This link joins shoulder and elbow of a painting robot; 300 a year. Datum: the shoulder axis and the plane of both reducers' output faces. The elbow axis is 640 mm above.

- Shoulder output: 128 mm across, twelve M10 on an 88 mm circle, 8 mm pin 56 mm below the axis. Peak 1,500 N m.
- Elbow output: 94 mm, eight M8 on 66 mm, pin 39 mm below. Peak 610 N m.
- Steel rings 5 mm thick lie between the output screws' heads and the link: bore 62 and outside 114 mm at the shoulder, 44 and 86 mm at the elbow.
- The neighbouring housings' rims stand 8 mm behind the datum plane.
- Old grease must be let out on each axis. An O-ring, 60 × 2 mm at the shoulder and 48 × 2 mm at the elbow, seals the link to each output face.
- A stop lug, 24 × 26 × 36 mm with one M10, stands at the shoulder, 213° forward from the top, its foot at 81 mm radius.
- Two stop blocks, 54 × 20 × 18 mm with two M8 each, stand at the elbow at ±100°, feet at 83 mm radius. The feet of lug and blocks are chamfered 3 mm along both sides.
- A 28 mm conduit and a 17 mm hose bundle climb the arm, shielded from paint.

Every kilogram loads the shoulder motor.

Low weight and a hollow shape at 300 a year point to a sand casting in A356, parted on its middle plane.

The beam is a channel about 100 mm deep, narrowing from 156 to 132 mm. Conduit and hoses run inside, on two bosses tapped M6. A 72 mm window along the outer face lets them in, and eight M5 threads hold a cover over its middle part.

Strength isn't the limit. Near the top the side walls are about 15 × 85 mm, 59 mm from the centre. Even the shoulder's full 1,500 N m there gives only about 11 MPa, so the section serves stiffness.

Recesses 6 mm deep centre the link on both outputs, and a pin hole clocks each. The webs that the screws clamp are 22 and 18 mm thick. The screws go in from the open outer side, where a grease port sits on each axis.

The stop lug stands in a pocket 17 mm deep at its walls and the blocks lie between cast shoulders, so metal and not screws takes a blow. The corners at the foot of the pocket and slots have a radius of 3 mm, so that lug and blocks seat on the floor. A radius of 4.5 mm would suit a stiffer mill, but the 3 mm chamfers would ride on it, about 0.6 mm above the floor.

The model, in FreeCAD:

```python
"""Lower arm.

The origin lies on the shoulder axis (J2); z points up to the elbow axis (J3), and forward is -y.
The datum plane, that of the reducers' output faces, is x = -106, and the link's outer side looks toward -x.
"""

import math
import FreeCAD as App
import Part
from FreeCAD import Vector

ARM_L = 640  # J2 to J3
STOCK = 3  # on cast faces that are machined
LEAD = 0.5  # lead-in chamfer of seats and spigots
CORD = 2
GROOVE_W = 1.6
PITCH = {5: 0.8, 6: 1, 8: 1.25, 10: 1.5}  # ISO 261
CLEARANCE = {8: 9, 10: 11}
X, Y, Z = Vector(1, 0, 0), Vector(0, 1, 0), Vector(0, 0, 1)


def pos(x, y=0, z=0):
    return App.Placement(Vector(x, y, z), App.Rotation())


def rot(axis, angle):
    return App.Placement(Vector(), App.Rotation(axis, angle))


def right(x, y=0, z=0):
    return App.Placement(Vector(x, y, z), App.Rotation(Y, Z, X))


def left(x, y=0, z=0):
    return App.Placement(Vector(x, y, z), App.Rotation(Y, -Z, -X))


def radial(r, angle, x, y=0, z=0):
    """A flat at radius r on a barrel along x, turned forward from its top."""
    return pos(x, y, z) * rot(X, angle) * pos(0, 0, r)


def polar(r, angle):
    return Vector(r * math.cos(math.radians(angle)), r * math.sin(math.radians(angle)), 0)


def circle(d, count, start=0):
    return [polar(d / 2, start + 360 * k / count) for k in range(count)]


def corners(x, y):
    return [(x, y), (-x, y), (-x, -y), (x, -y)]


def spread(tool, plane, at):
    return [tool.transformed((plane * pos(p.x, p.y)).toMatrix()) for p in at]


def through_holes(plane, at, d, depth):
    return spread(rod(App.Placement(), d, -depth - 0.2, 0.2), plane, at)


def blind_holes(plane, at, d, depth, drill, reach, point=140):
    """drill, reach: diameter of the drill, and how deep its full width goes."""
    profile = [(0, 0.2), (d / 2, 0.2), (d / 2, -depth), (drill / 2, -depth), (drill / 2, -reach)]
    profile.append((0, -reach - drill / 2 / math.tan(math.radians(point / 2))))
    return spread(turned(App.Placement(), list(dict.fromkeys(profile))), plane, at)


def tapped(plane, at, m, depth, through=False):
    if through:
        return through_holes(plane, at, m, depth)
    return blind_holes(plane, at, m, depth, round(m - PITCH[m] + 0.01, 1), depth + 1.7 * PITCH[m])


def clear(plane, at, m, depth):
    """Screw holes. The heads, or a ring under them, bear on the plane."""
    return through_holes(plane, at, CLEARANCE[m], depth)


def reamed(plane, at, d, depth, beyond=1, point=140):
    """beyond: how much deeper than the reamer the drill goes."""
    return blind_holes(plane, at, d, depth, d - 0.2, depth + beyond, point)


def grease_ports(plane, at, depth):
    """M10 x 1, for plugs to DIN 908."""
    return through_holes(plane, at, 10, depth)


def zero_hole(plane):
    """Each axis has two, one on each link. They lie parallel, and take a gauge with two pins, only at the axis's zero"""
    return reamed(plane, CENTRE, 4, 4, beyond=0, point=118)


CENTRE = [Vector(0, 0, 0)]
RV_60 = dict(out=128, out_screw=10, out_holes=circle(88, 12, 15), dowel=[Vector(0, 56, 0)], face_ring=60)
RV_25 = dict(out=94, out_screw=8, out_holes=circle(66, 8, 22.5), dowel=[Vector(0, 39, 0)], face_ring=48)
PILOT = 6  # a cycloidal carrier enters its link this far
STOP_PLAY = 0.2
POCKET_CORNER = 3  # no more than the chamfers at the feet of lug and blocks, or they don't seat
LUG = (24, 26, 36)
LUG_SUNK = 16
LUG_TAP = 18
HUB_X = -100
CARRIER_X = HUB_X - PILOT
BLOCK = (54, 20, 18)
BLOCK_SCREWS = [Vector(-9, 0, 0), Vector(9, 0, 0)]
BLOCK_PAD = (38, 46, 12)
PAD_FLARE = 12
HUB_R = (99, 80)  # at J2, at J3
BEAM_HALF, BEAM_BLEND, BEAM_EDGE = (78, 66), 200, 10
BOW_R, BOW_X, BOW_Z = 1500, -241, 300  # the outer face's arc, and its crest
BOW = App.Placement(Vector(BOW_X + BOW_R, 0, BOW_Z), App.Rotation(X, -Z, Y))
BEAM_OUTSIDE = [(400, -110), (7, -110), (-1, 0, 900), (7, 110), (400, 110)]  # sections swept round the bow: depth under the crest, y
BEAM_INSIDE = [(400, -110), (65, -110), (104, -50, 25), (106, 0), (104, 50, 25), (65, 110), (400, 110)]
CHANNEL = [(11, -52, 6), (11, 52, 6), (89, 52, 16), (89, -52, 16)]
WINDOW_HALF, POCKET_R, POCKET_TAIL = 36, (78, 59), (150, 500)
WEB_X = (-128, -124)  # where the steel rings under the carrier screws' heads bear
ARM_COVER_W = 104
ARM_COVER_R = BOW_R + 1
ARM_COVER_ARC = (-6.5, 8)
ARM_COVER_SCREWS = [(angle, y) for angle in (-5.8, -1.4, 2.9, 7.3) for y in (-44, 44)]
ARM_COVER_SPOTS = [App.Placement(BOW.Base, App.Rotation(Y, angle - 90)) * pos(0, y, ARM_COVER_R) for angle, y in ARM_COVER_SCREWS]
ARM_HUBS = [(0, RV_60, WEB_X[0]), (ARM_L, RV_25, WEB_X[1])]
CLIP_X = -166
CLIP_Y = -12
CLIP_Z = (190, 450)
ARM_CLIPS = [left(CLIP_X, CLIP_Y, z) for z in CLIP_Z]
ARM_LUG_AT, ARM_POCKET = radial(HUB_R[0] - 2 - LUG_SUNK, 213, HUB_X - 1 - LUG[0] / 2), (LUG[1] + STOP_PLAY, LUG_SUNK + 12, POCKET_CORNER)
ARM_POCKET_AT = ARM_LUG_AT * right(LUG[0] / 2 + 1, 0, ARM_POCKET[1] / 2)
J3_STOPS = [radial(HUB_R[1] + 3, angle, HUB_X - BLOCK_PAD[0] / 2, 0, ARM_L) * rot(Z, 180) for angle in (100, -100)]


def line(a, b):
    return Part.LineSegment(a, b).toShape()


def arc(a, b, c):
    return Part.Arc(a, b, c).toShape()


def outline(points):
    """A face through corners (x, y). A third number rounds the corner."""
    spots = [Vector(p[0], p[1], 0) for p in points]
    turns = []
    for k, (spot, point) in enumerate(zip(spots, points)):
        if len(point) < 3:
            turns.append((spot, None, spot))
            continue
        r = point[2]
        back = (spots[k - 1] - spot).normalize()
        on = (spots[(k + 1) % len(spots)] - spot).normalize()
        half = back.getAngle(on) / 2
        middle = spot + (back + on).normalize() * (r / math.sin(half) - r)
        turns.append((spot + back * (r / math.tan(half)), middle, spot + on * (r / math.tan(half))))
    edges = []
    for (start, middle, end), following in zip(turns, turns[1:] + turns[:1]):
        if middle is not None:
            edges.append(arc(start, middle, end))
        edges.append(line(end, following[0]))
    return Part.Face(Part.Wire(edges))


def oblong(width, height, r):
    return outline([(x, y, r) for x, y in corners(width / 2, height / 2)])


def wrap(circles):
    """The face that a band makes round circles (x, y, radius), taken anticlockwise."""
    discs = [(Vector(x, y, 0), r) for x, y, r in circles]
    pairs = list(zip(discs, discs[1:] + discs[:1]))
    ways = [math.degrees(math.atan2((b - a).y, (b - a).x) - math.acos((p - q) / (b - a).Length)) for (a, p), (b, q) in pairs]
    edges = []
    for k, ((a, p), (b, q)) in enumerate(pairs):
        on, off = ways[k - 1], ways[k]
        edges.append(arc(*(a + polar(p, angle) for angle in (on, on + (off - on) % 360 / 2, off))))
        edges.append(line(a + polar(p, off), b + polar(q, off)))
    return Part.Face(Part.Wire(edges))


def turned(plane, profile):
    """A profile of (radius, height) revolved about the plane's normal."""
    face = outline(profile).transformed(rot(X, 90).toMatrix())
    return face.revolve(Vector(0, 0, 0), Z, 360).transformed(plane.toMatrix())


def rod(plane, d, start, end, end_d=None):
    if end_d:
        body = Part.makeCone(d / 2, end_d / 2, end - start, Vector(0, 0, start))
    else:
        body = Part.makeCylinder(d / 2, end - start, Vector(0, 0, start))
    return body.transformed(plane.toMatrix())


def prism(plane, face, start, end):
    return face.translated(Vector(0, 0, start)).extrude(Vector(0, 0, end - start)).transformed(plane.toMatrix())


def stop_pad(plane):
    sections = [
        oblong(BLOCK_PAD[0] + wider / 4, BLOCK_PAD[1] + wider, 3).OuterWire.translated(Vector(0, 0, z))
        for z, wider in ((-10, PAD_FLARE), (BLOCK_PAD[2], 0))
    ]
    return Part.makeLoft(sections, True, True).transformed(plane.toMatrix())


def stop_slot(pad):
    """Between the shoulders of a pad."""
    mouth = pad * left(-BLOCK_PAD[0] / 2, 0, BLOCK_PAD[2])
    return prism(mouth, oblong(BLOCK[1] + STOP_PLAY, 2 * BLOCK_PAD[2], POCKET_CORNER), -BLOCK_PAD[0] - 1.5, 2 * STOCK)


def seat(plane, steps):
    """A stepped bore: (diameter, depth) from the widest down. The widest is a fit, with a chamfer at its mouth."""
    d = steps[0][0]
    profile, mouth = [(0, 0), (d / 2 + LEAD, 0), (d / 2, -LEAD)], 0
    for k, (d, depth) in enumerate(steps):
        if k:
            profile.append((d / 2, -mouth))
        profile.append((d / 2, -depth))
        mouth = depth
    return turned(plane, profile + [(0, -mouth)])


def bowed(section):
    return turned(BOW, [(BOW_R - p[0], *p[1:]) for p in section])


def cover_strip(inner, outer, width, margin=0):
    """A piece of the bow between two radii, as long as the arm's cover."""
    start = App.Placement(BOW.Base, App.Rotation(Y, ARM_COVER_ARC[0] - margin))
    section = Part.makePlane(outer - inner, width, Vector(-outer, -width / 2, 0)).transformed(start.toMatrix())
    return section.revolve(BOW.Base, Y, ARM_COVER_ARC[1] - ARM_COVER_ARC[0] + 2 * margin)


def arm_side():
    """Both hubs and the tapered beam, with blends between them."""
    foot, top = Vector(BEAM_HALF[0], 0, 0), Vector(BEAM_HALF[1], ARM_L, 0)
    along = (top - foot).normalize()
    out = Vector(along.y, -along.x, 0)
    points = []
    for z, r, way in ((0, HUB_R[0], 1), (ARM_L, HUB_R[1], -1)):
        hub = Vector(0, z, 0)
        reach = (foot - hub).dot(out) + BEAM_BLEND
        centre = hub + out * reach + along * (way * math.sqrt((r + BEAM_BLEND) ** 2 - reach ** 2))
        on_hub = hub + (centre - hub) * (r / (r + BEAM_BLEND))
        on_beam = centre - out * BEAM_BLEND
        middle = centre + ((on_hub - centre) + (on_beam - centre)).normalize() * BEAM_BLEND
        points += [on_hub, middle, on_beam][::way]
    other = [Vector(-p.x, p.y, 0) for p in points]
    edges = [
        arc(other[0], Vector(0, -HUB_R[0], 0), points[0]),
        arc(*points[:3]),
        line(points[2], points[3]),
        arc(*points[3:]),
        arc(points[5], Vector(0, ARM_L + HUB_R[1], 0), other[5]),
        arc(other[5], other[4], other[3]),
        line(other[3], other[2]),
        arc(other[2], other[1], other[0]),
    ]
    return Part.Face(Part.Wire(edges))


def arm_skin():
    hollow_side = bowed(BEAM_INSIDE).cut([rod(right(0, 0, z), 2 * r, 2 * BOW_X, 0) for z, r in zip((0, ARM_L), HUB_R)])
    skin = prism(right(0), arm_side(), BOW_X - 20, HUB_X + STOCK).common(bowed(BEAM_OUTSIDE))
    walls = [f for f in skin.Faces if isinstance(f.Surface, (Part.Plane, Part.Cylinder))]
    skin = skin.makeFillet(BEAM_EDGE, [e for f in walls for e in f.Edges if e.BoundBox.XMax < HUB_X - 50])
    skin = skin.cut(hollow_side)
    skin = skin.fuse(cover_strip(BOW_R - 8, ARM_COVER_R, ARM_COVER_W + 2, 0.05))  # land for the cover
    return skin.fuse([stop_pad(plane) for plane in J3_STOPS])


def arm_room():
    window = Part.makeBox(HUB_X - BOW_X + 20, 2 * WINDOW_HALF, ARM_L, Vector(BOW_X - 20, -WINDOW_HALF, 0))
    window = window.fuse([
        prism(right(0), wrap([(0, z, r), (0, tail, WINDOW_HALF - 2)]), BOW_X - 20, HUB_X)
        for z, r, tail in zip((0, ARM_L), POCKET_R, POCKET_TAIL)
    ])
    window = window.common(bowed([(-8, -110), (-8, 110), (50, 110), (50, -110)]))
    channel_end = WEB_X[0] - STOCK - 2
    channel = bowed(CHANNEL).common(
        Part.makeBox(channel_end - 2 * BOW_X, 4 * HUB_R[0], ARM_L - 35, Vector(2 * BOW_X, -2 * HUB_R[0], 20))
    )
    # the pockets' seams lie where the channel opens into them
    pockets = [
        turned(left(web - STOCK, 0, z) * rot(Z, seam), [(0, 0), (r - 2, 0, 5), (r - 1, 60), (0, 60)])
        for (z, unit, web), r, seam in zip(ARM_HUBS, POCKET_R, (-90, 90))
    ]
    room = window.fuse([channel, *pockets])
    return room.cut([rod(plane, 30, -30, 2, 20) for plane in ARM_CLIPS])


arm = arm_skin()
arm = arm.cut(prism(ARM_POCKET_AT, oblong(*ARM_POCKET), -LUG[0] - 1.5, 2 * STOCK))
arm = arm.cut(arm_room())
arm = arm.cut(Part.makeBox(50, 400, 1000, Vector(HUB_X, -200, -150)))
arm = arm.cut([stop_slot(pad) for pad in J3_STOPS])
arm = arm.cut([rod(plane, 26, 0, 2 * STOCK) for plane in ARM_CLIPS])

for z, unit, web in ARM_HUBS:
    arm = arm.cut(seat(right(HUB_X, 0, z), [(unit["out"], PILOT), (unit["face_ring"] + 2 * CORD, PILOT + GROOVE_W)]))
    arm = arm.cut(rod(left(web - STOCK, 0, z), unit["out"] - 6, -STOCK, 0))
    arm = arm.cut(clear(left(web, 0, z), unit["out_holes"], unit["out_screw"], CARRIER_X - web))
    arm = arm.cut(grease_ports(left(web, 0, z), CENTRE, CARRIER_X - GROOVE_W - web))  # the old grease leaves here
    arm = arm.cut(reamed(right(CARRIER_X, 0, z), [-p for p in unit["dowel"]], 8, 10, beyond=0.1))

for plane in ARM_CLIPS:
    arm = arm.cut(tapped(plane, CENTRE, 6, 13))
arm = arm.cut(tapped(ARM_LUG_AT, CENTRE, 10, LUG_TAP))
for plane in J3_STOPS:
    arm = arm.cut(tapped(plane, BLOCK_SCREWS, 8, 14))
for plane in ARM_COVER_SPOTS:
    arm = arm.cut(tapped(plane, CENTRE, 5, 12, True))
for r, angle, z in zip(HUB_R, (70, 45), (0, ARM_L)):
    arm = arm.cut(zero_hole(radial(r, angle, HUB_X - 9, 0, z)))

result = arm.removeSplitter()
Part.show(result)
```
